The last drum of a kilometre counter needs a bearing and an end stop that also keeps the whole row from spreading along its fixed axle, which is 1.5 mm square. From that drum's driven face as datum, the drum is 20 mm across and 4.8 mm wide, open on the side toward this part, and turns by a 3.6 mm bore in a web from 1.9 to 2.8 mm; the row's preceding part ends at 1.8 mm, and the frame's leg, which the axle passes, stands at 13.7 mm. The dial lies 10.8 mm from the axle, the loads are light, and 20,000 are made a year.

Holding the row means gripping the axle, yet the drum must turn freely on the same piece. The two jobs are kept apart along the bore.

A 3.5 mm journal carries the web with 0.1 mm of play, and its shoulder at 2.9 mm leaves the drum 0.2 mm of float. Here the square hole is only 0.02 mm tight. From 3.5 to 5.6 mm it narrows to 1.4 mm and grips by 0.1 mm. That squeeze under the journal would swell it and use up the running play.

PA6 gives way enough to take such a tight fit on steel without cracking. The hole opens to 1.7 mm at its outer end as a lead-in.

A 20 mm disc, 1.2 mm thick, closes the drum's open side 0.2 mm away from it. From there a hollow hub runs to 13.5 mm, 0.2 mm short of the leg, and so places the row. Its wall is about 1.1 mm, like the disc, so the moulding cools evenly. The mould parts at the disc's rim.

CAD program (CadQuery, mm):

```python
"""End disc. It carries the last drum, and its hollow hub places the row between the legs."""

import cadquery as cq

WINDOW_X = -2.2
FLOAT = 0.1
TIGHT = 0.02
NYLON_FIT = 0.1
CHAMFER = 0.2
LEG_X = 23.5
DRUMS, DRUM_PITCH = 5, 5
DRUM_D = 20
DRUM_BORE = 3.6
WEB_FROM = 1.9
WEB_TO = 2.8
DRUM_PLAY = 0.1
AXLE = 1.5
ROW_FLOAT = 0.2
SLEEVE_D = 4.4
DISC_T = 1.2
DISC_LEAD = 0.6
KEY_MOUTH, KEY_SNUG, KEY_GRIP = AXLE + CHAMFER, AXLE - TIGHT, AXLE - NYLON_FIT  # the hole grips the axle clear of the journal
BUSH_Z = WEB_FROM - FLOAT
STACK_X = WINDOW_X + DRUM_PITCH * (DRUMS / 2 + 1) - FLOAT


def turned(*profile):
    """A round piece from the corners of its section: (diameter, z) or (diameter, z, fillet)."""
    points = [(p[0] / 2, p[1]) for p in profile]
    section = cq.Sketch().polygon(points + points[:1])
    for d, z, radius in (p for p in profile if len(p) == 3):
        section = section.vertices(cq.selectors.NearestToPointSelector((d / 2, z, 0))).fillet(radius).reset()
    return cq.Workplane("XZ").placeSketch(section).revolve(360, (0, 0, 0), (0, 1, 0))


def keyed(body, *sections):
    """A body with a square hole for the drum axle, through sections of (side, z)."""
    squares = [cq.Workplane("XY", origin=(0, 0, z)).rect(side, side).val() for side, z in sections]
    return body.cut(cq.Workplane(obj=cq.Solid.makeLoft(squares, True)))


journal, shoulder, back = DRUM_BORE - DRUM_PLAY, WEB_TO + FLOAT, DRUM_PITCH + DISC_T
end = STACK_X + LEG_X - DRUMS * DRUM_PITCH - ROW_FLOAT

result = keyed(turned((0, BUSH_Z), (journal, BUSH_Z), (journal, shoulder), (SLEEVE_D, shoulder), (SLEEVE_D + 0.2, DRUM_PITCH, 0.4),
                    (DRUM_D - 0.2, DRUM_PITCH), (DRUM_D, back), (SLEEVE_D + 2.4, back, 0.5), (SLEEVE_D + 2.2, end), (SLEEVE_D + 0.2, end),
                    (SLEEVE_D, back), (0, back)),
             (KEY_SNUG, BUSH_Z), (KEY_SNUG, shoulder), (KEY_GRIP, shoulder + DISC_LEAD), (KEY_GRIP, back - DISC_LEAD), (KEY_MOUTH, back))
```
